Inside a fuel viscosity sensor, one pressure signal has to cross from the pump's front plate to the end flange. I need the piece that carries it.

The two faces are parallel and 46.0 mm apart. Each has a socket on the same axis: 6 mm in diameter, 5.1 deep with a flat floor, opened to 7 mm at the mouth by a 30° lead-in. A 3 mm drilling continues from each floor. The edges of other plates pass 4.6 mm from the axis.

The piece is trapped when the stack is bolted together, so it gets no fastening of its own, and it must seal at both ends although the sockets may be slightly out of line. Fuel at 40 bar and 180 °C surrounds it; the signal inside can differ by 43 bar at worst. One per sensor, 400 a year.

Even 43 bar puts only about 12 MPa on the thinnest wall, so strength hardly matters; sealing and easy assembly do. Bright bar of 6 mm in stainless 303, drilled 3 mm through, needs turning only at its ends and matches the drillings.

The length is 55.8 mm. The socket floors are 56.2 mm apart, so 0.4 mm of float remains and the pipe can never hold the plates apart.

Each end is turned to 5.9 mm over 6 mm, more than the socket's depth, so it can tilt a little without binding. A groove 4.4 mm in diameter and 1.5 wide, starting 1 mm from the end, holds an O-ring 4.2 x 1. In the 6 mm socket the ring has 0.8 mm of height, a squeeze of 20 %. The groove is closed on both sides, so the ring stays on while the pipe is pushed in. The wall under it is 0.7 mm.

The part in CadQuery (millimetres):

```python
"""Long pipe."""

import cadquery as cq

FLANGE_Y = 70
SOCKET_D = 6
SOCKET_DEPTH = 5.1
SPACER_SUNK = 1.5
SPACER_T = 15
REAR_PLATE_T = 10
SIDE_T = 8
CENTRE_T = 8
PUMP_GAP = SPACER_T - 2 * SPACER_SUNK
REAR_PLATE_Y = FLANGE_Y - PUMP_GAP - REAR_PLATE_T
CENTRE_Y = REAR_PLATE_Y - SIDE_T - CENTRE_T
PUMP_Y = CENTRE_Y - SIDE_T

PIPE_BORE, PIPE_GROOVE_D, PIPE_GROOVE, PIPE_IN = 3, 4.4, (1, 2.5), SOCKET_DEPTH - 0.2
LONG_PIPE_L = FLANGE_Y - PUMP_Y + 2 * PIPE_IN


def pipe(length):
    d, (near, far) = SOCKET_D - 0.1, PIPE_GROOVE
    body = cq.Workplane("XY").circle(d / 2).extrude(length).edges("<Z or >Z").chamfer(0.15)
    middle = cq.Workplane("XY").workplane(offset=6).circle(SOCKET_D / 2).extrude(length - 12)
    body = body.union(middle)
    for z in (near, length - far):
        groove = (
            cq.Workplane("XY")
            .workplane(offset=z)
            .circle(SOCKET_D)
            .circle(PIPE_GROOVE_D / 2)
            .extrude(far - near)
        )
        body = body.cut(groove)
    bore = cq.Workplane("XY").circle(PIPE_BORE / 2).extrude(length)
    return body.cut(bore)


result = pipe(LONG_PIPE_L)
```
